A bought swivel caster has to hang under a bar that is narrower than the caster's bolt pattern. This part joins the two, at the front of each suspension arm of an indoor delivery robot.

- Below: the caster's top plate, 60 × 60 mm and 3 mm thick, with four 5.5 mm holes on a 46 × 46 mm square.
- Above: a 25 × 25 mm aluminium bar, centred over the caster, with two 5.5 mm upright holes on its centre line, 14 mm ahead of and behind the caster's axis.
- The bar's height can be set to suit this part.
- The caster carries 88 N standing. Allow 270 N on sills, acting 20 mm off the swivel axis in any direction.
- Floors are mopped, so it gets damp.
- 3,000 are needed a year.

The caster's holes lie 23 mm from the centre and the bar reaches only 12.5 mm, so a plate must spread from one to the other. All six fixings are M5 threads in the plate itself: four take screws from below, two from above through the bar. No nut has to be held between bar and caster.

The threads set the thickness. At 8 mm they are 1.6 diameters deep. Bending would allow less: with the wheel swung sideways, 270 N acts 7.5 mm outside the bar's edge, which is 3 MPa across the 64 mm plate.

The outline is a 64 mm square, 2 mm beyond the caster's plate all round, with 8 mm corners. It is cut by laser from mild steel, tumbled and zinc plated against mop water.

CAD program (build123d, mm):

```python
"""Caster pad. The caster's axis is at x = 0, y = -160, and -y is ahead; z = 0 is the underside, which lies on the caster's plate."""

from build123d import *

SIDES = (-1, 1)
CUT = Mode.SUBTRACT
CAP_T = 8
CASTER_Y = (-160, 160)
CASTER_TOP = 60
CASTER_BOLTS = 46


def corners(x, y, centre=(0, 0)):
    """Four points, x and y each way from the centre."""
    return [(centre[0] + i * x, centre[1] + k * y) for k in SIDES for i in SIDES]


PAD_SCREWS = [(0, CASTER_Y[0] + side * 14) for side in SIDES]


def panes(points, w, h, r=0):
    with BuildSketch() as s:
        with Locations(*points):
            Rectangle(w, h)
        if r:
            fillet(s.vertices(), r)
    return s.sketch


def pane(w, h, r=0, centre=(0, 0)):
    return panes([centre], w, h, r)


def discs(points, d):
    with BuildSketch() as s:
        with Locations(*points):
            Circle(d / 2)
    return s.sketch


def pad(plane, sketch, amount, mode=Mode.ADD):
    extrude(plane * sketch, amount, dir=plane.z_dir, mode=mode)


def holes(plane, points, d, depth):
    pad(plane, discs(points, d), depth, CUT)


def caster_screws(x, y):
    return corners(CASTER_BOLTS / 2, CASTER_BOLTS / 2, (x, y))


with BuildPart() as p:
    extrude(pane(CASTER_TOP + 4, CASTER_TOP + 4, 8, (0, CASTER_Y[0])), CAP_T)
    holes(Plane.XY, caster_screws(0, CASTER_Y[0]) + PAD_SCREWS, 5, CAP_T)

result = p.part
```
